In a scissor jack, one pair of arm ends slides along the base as the jack rises. Two rollers on a common axle carry them, one in each side rail; design that roller.

The rail is a steel channel on its side, 59 mm high inside, of S355. The axle measures 29.9 mm and runs along the channel's mid-height. Across the jack there are 13.5 mm between the channel's back and the spacer that keeps the roller in place. The jack is raised by a ram that stands on the base and pushes the arms up near their crossing. At the rated 2,700 kg it pushes with up to 60 kN, over twice the load, so each roller presses up against the rail's upper flange with as much as 9.5 kN while it travels 80 mm. When the ram is relieved and the jack rests on its latch, each roller stands on the lower flange with up to 7.7 kN. If the jack is pulled upward, the rail's upper flange must hold the roller down. Movement is slow and greasing will be rare. Yearly need: 600.

A plain ring, without a bearing, is enough for 80 mm of slow travel. On the 30 mm bore the pressure is at most 9,500 / (30 x 12) = 26 MPa.

The harder spot is the line where the roller meets the rail, so I make the roller as large as the channel allows: 57 mm, which leaves 2 mm to the flange that it isn't pressed against. It therefore never rubs on both flanges at once, yet can't shift far when the load passes from ram to latch. The contact stress is still about 1,050 MPa, so the softer rail will bed in slightly; I accept that.

Width is 12 mm, with 1.5 mm of side play in all. The material is C45, turned and bored in one chucking, so that rim and bore run true, then parted off and blackened. All four edges have 0.5 mm chamfers to keep them from digging into the rail.

The model, in CadQuery:

```python
"""Track roller."""

import cadquery as cq

ARM_T = 12
MAIN_PIN_D = 30
TRACK_ROLLER_D = 57


def turned(*profile):
    """A profile of (diameter, z), revolved about z."""
    return (
        cq.Workplane("XZ")
        .polyline([(d / 2, z) for d, z in profile])
        .close()
        .revolve(360, (0, 0, 0), (0, 1, 0))
    )


d = TRACK_ROLLER_D
bore = MAIN_PIN_D
w = ARM_T

result = turned((bore + 1, 0), (d - 1, 0), (d, 0.5), (d, w - 0.5), (d - 1, w), (bore + 1, w), (bore, w - 0.5), (bore, 0.5))
```
